A robot's drive wheel sits on a rocker whose tail is pressed down by a coil spring, 14.6 mm inside and 72 mm long as fitted. This part holds the spring's upper end down to the floor plate, which is 6 mm thick with an M6 thread. Above the plate's top, the spring stands on the tail at 73 mm and ends at 145 mm under a loose washer of 28 mm with a 6.4 mm hole. The tail has a 15 mm hole for the part and swings about 15 mm down and 12 mm up. A buffer with a 13.5 mm bore surrounds the part below the tail. The pull reaches 500 N. Each robot has two, so 3,000 are made a year.

The bores round it settle the diameter. A 12 mm rod clears the buffer by 0.75 mm, the spring by 1.3 mm and the tail's hole by 1.5 mm all round, and it keeps the spring upright. I turn it from 42CrMo4 bar, 145 mm long above the plate, so that its end face sets the spring's fitted length.

The lower end is an M6 stud as long as the floor plate is thick, with a 4.6 mm undercut so that the shoulder seats flat. At that undercut 500 N gives 500/16.6 = 30 MPa. The top is tapped M5, 12 mm deep, for the screw that holds the washer. A 4 mm cross hole 20 mm below the top takes a bar for tightening. It lies below the tapped hole, and is used before the spring goes on.

The part in OpenSCAD (millimetres):

```openscad
// Spring rod.

$fn = 96;

CLEARANCE = 30;
ROD_D = 12;
WHEEL_R = 100;
PITCH = 0.8;  // M5
FLOOR_T = 6;
FLOOR_Z = CLEARANCE + FLOOR_T;
TOMMY_D = 4;
TOMMY_DOWN = 20;
TAIL_R = 9;
SPRING_L = 72;
SPRING_SEAT = WHEEL_R + TAIL_R;

SPRING_ROD_L = SPRING_SEAT + SPRING_L - FLOOR_Z;
ROD_STUD = [[4.6, -FLOOR_T], [6, 0.7 - FLOOR_T]];
ROD_TAPS = 12;
length = SPRING_ROD_L;
eps = 0.01;

// Blind tapped hole down from the origin, with the core hole running on beyond the thread.
module blind_thread(d, depth) {
    translate([0, 0, -depth])
        cylinder(d = d, h = depth + eps);
    translate([0, 0, -depth - 2 * PITCH])
        cylinder(d = d - PITCH, h = depth + 2 * PITCH);
}

// A body of revolution about z from [diameter, z] corners.
module turned(outline) {
    rotate_extrude()
        polygon([for (p = outline) [p[0] / 2, p[1]]]);
}

difference() {
    turned(concat(
        [[0, -FLOOR_T]],
        ROD_STUD,
        [[6, -1.5], [4.6, -1.5], [4.6, 0], [ROD_D, 0], [ROD_D, length], [0, length]]
    ));

    translate([0, 0, length])
        blind_thread(5, ROD_TAPS);

    // for the bar that tightens it
    translate([0, 0, length - TOMMY_DOWN])
        rotate([0, 90, 0])
            cylinder(d = TOMMY_D, h = 2 * ROD_D, center = true);
}
```
